Design the housing that carries a drive wheel's axle bearings outside a right-angle gearbox.

All distances run outward from the gearbox's mounting face.
- A 10 mm steel arm plate lies on that face, with a 70.3 mm hole. Four M8 threads in the gearbox, on a 78 mm square, clamp plate and housing together.
- The gearbox has a spigot, 51.96 mm in diameter, that stands out 4.5 mm. The axle must run true to it.
- Two sealed 6205 bearings (52 mm outside, 15 mm wide) sit on the axle at 5 to 20 mm and 46 to 61 mm. The gearbox already locates the axle endways, so the outer rings must not.
- A turning hub, 92 mm across, begins at 66 mm. From 55 mm on, the housing must also fit inside the wheel's 160 mm hollow.
- The wheel's load acts at 80 mm: 730 N upward and up to 440 N along the travel.
- Quantity: 120 a year.

Alignment comes first, so one 52 mm H7 bore takes both bearings and also slips over the gearbox spigot. It is turned in one chucking with the flange face. That leaves no second bore to line up.

The part is turned from 6061 bar. The barrel is 70 mm across and 64 mm long, from 0.5 to 64.5 mm, which leaves 1.5 mm to the hub. Its first 9.5 mm sits in the arm plate's hole, 0.5 mm short of the gearbox so that the flange clamps on the plate.

At the far end, a 3 mm lip with a 46 mm bore keeps the bearing in. It starts 0.5 mm beyond the outer ring, so the ring floats.

The flange is 132 mm across and 8 mm thick, with four 9 mm holes. The combined wheel load of 850 N, 70 mm from the arm plate's outer face, bends the barrel with 60 N m. With a 9 mm wall that is under 3 MPa.

The part in build123d (millimetres):

```python
"""Bearing housing.

z = 0 is its inner end, 0.5 mm outward of the gearbox's mounting face, and z runs outward.
ARM_Y and the other Y values count from the vehicle's middle plane, where the mounting face is at 195.
"""

from build123d import *

ARM_Y = 200
ARM_T = 10
BEARING_D = 52
BEARING_W = 15
COLLAR_L = 26
SPACER_L = 5
BARREL_D, FLANGE_D, FLANGE_T, PILOT_L, LIP_D, LIP_T = 70, 132, 8, 9.5, 46, 3
GEARBOX_HOLES = 78
INNER_BEARING_Y = ARM_Y - ARM_T / 2 + SPACER_L
OUTER_BEARING_Y = INNER_BEARING_Y + BEARING_W + COLLAR_L
HOUSING_Y = ARM_Y + ARM_T / 2 - PILOT_L
FLOAT = 0.5  # the gearbox locates the axle; the outer rings float, as long as the arm plate is less than this under its 10 mm
HOUSING_L = OUTER_BEARING_Y + BEARING_W + FLOAT + LIP_T - HOUSING_Y
CLEAR = {3: 3.4, 4: 4.5, 5: 5.5, 6: 6.6, 8: 9, 12: 12.5}
LEAD_IN = 0.5
UP = (Align.CENTER, Align.CENTER, Align.MIN)
CUT = Mode.SUBTRACT
SIDES = (-1, 1)  # the signs of a hole pattern's corners
CORNERS = [(end, side) for end in SIDES for side in SIDES]


def grid(pitches):
    """The four corners of a hole pattern."""
    return [(i * pitches[0] / 2, j * pitches[1] / 2) for i, j in CORNERS]


with BuildPart() as housing:
    Cylinder(BARREL_D / 2, HOUSING_L, align=UP)
    with Locations((0, 0, PILOT_L)):
        Cylinder(FLANGE_D / 2, FLANGE_T, align=UP)
    Hole(LIP_D / 2)
    Cylinder(BEARING_D / 2, HOUSING_L - LIP_T, align=UP, mode=CUT)  # H7
    rims = housing.edges().filter_by(GeomType.CIRCLE)
    chamfer([*rims.group_by(Axis.Z)[0], *rims.group_by(SortBy.RADIUS)[-1], rims.group_by(Axis.Z)[-1].sort_by(SortBy.RADIUS)[-1]], LEAD_IN)
    with Locations(*grid((GEARBOX_HOLES, GEARBOX_HOLES))):
        Hole(CLEAR[8] / 2)

result = housing.part
```
